This part closes the drain of a crop sprayer's 22 L tank, passes the liquid on to the pump and is taken out by hand, without tools, to clean the strainer. It enters a boss from below; measured upward from the boss's mouth, there is a smooth 30 mm bore to 7.5 mm and an M27 x 2 thread from there to 23.5 mm, and an O-ring 26 x 2 has to seal in the smooth bore. A suction strainer, 20 mm over its corners, stands on the inner end and a hose elbow hangs on the outer end, both with G1/4 threads 7 mm long; the liquid is pesticide or fertiliser under less than half a metre of head, and 1,200 are needed a year.

The head is small, so sealing and grip decide the shape, not strength. I turn it from acetal bar: it hardly swells in water, as nylon would, and a mould with an outer and two inner threads isn't worth its cost for 1,200 a year.

A 29.8 mm collar centres the plug in the smooth bore. Its groove is 26.6 mm across, which leaves the 2 mm cord 1.7 mm of room and squeezes it by 15 %. The M27 thread runs for 9.5 mm, nearly five turns. In front of it a plain 24 mm pilot, 2 mm long, finds the boss before the thread bites.

Both ends are tapped G1/4, 10 mm deep, so the 7 mm threads of strainer and elbow don't bottom. An 11.8 mm bore joins them. The strainer comes out through the boss with the plug. The head is 44 mm across and 10 high, and is knurled for wet gloves.

The part in CadQuery (millimetres):

```python
"""Outlet plug, with z pointing down from the boss's mouth. Screws by hand into the boss behind a plain pilot; tapped for the elbow in its knurled head and for the strainer in its tip. The knurl isn't drawn"""

import cadquery as cq

SPOUT_THREAD = (27, 2, 20)
SEAL_BORE, SEAL_L, SEAL_PLAY, SEAL_GROOVE = 30, 7, 0.2, (26.6, 2.65)  # for an O-ring 26 x 2, squeezed 15 %
OUTLET_D, OUTLET_H, OUTLET_RELIEF, OUTLET_BORE, OUTLET_TAP, OUTLET_THREAD = 44, 10, 3, 11.8, 10, (13.16, 1.337)  # G1/4
OUTLET_PILOT = 2
OUTLET_LEAD = 0.5
OUTLET_END = -SPOUT_THREAD[2] - OUTLET_PILOT


def turned(*profile):
    """A solid of revolution about z, from (radius, z) points."""
    return cq.Workplane("XZ").polyline(profile).close().revolve(360, (0, 0, 0), (0, 1, 0))


SEAL_Z = -(SEAL_L + 1) / 2  # the middle of the plug's groove

(m, pitch, long), r, bore, collar, (groove, wide) = SPOUT_THREAD, OUTLET_D / 2, OUTLET_BORE / 2, (SEAL_BORE - SEAL_PLAY) / 2, SEAL_GROOVE
neck, tap, outer, inner = m / 2 - 0.75 * pitch, OUTLET_THREAD[0] / 2, OUTLET_H - OUTLET_TAP, OUTLET_END + OUTLET_TAP

result = turned((tap, OUTLET_H), (tap, outer), (bore, outer), (bore, inner), (tap, inner), (tap, OUTLET_END), (neck, OUTLET_END), (neck, -long), (m / 2, OUTLET_LEAD - long),
                (m / 2, -SEAL_L - OUTLET_RELIEF), (neck, -SEAL_L - OUTLET_RELIEF), (neck, -SEAL_L), (collar, -SEAL_L), (collar, SEAL_Z - wide / 2), (groove / 2, SEAL_Z - wide / 2),
                (groove / 2, SEAL_Z + wide / 2), (collar, SEAL_Z + wide / 2), (collar, 0), (r, 0), (r, OUTLET_H - 1), (r - 1, OUTLET_H))
```
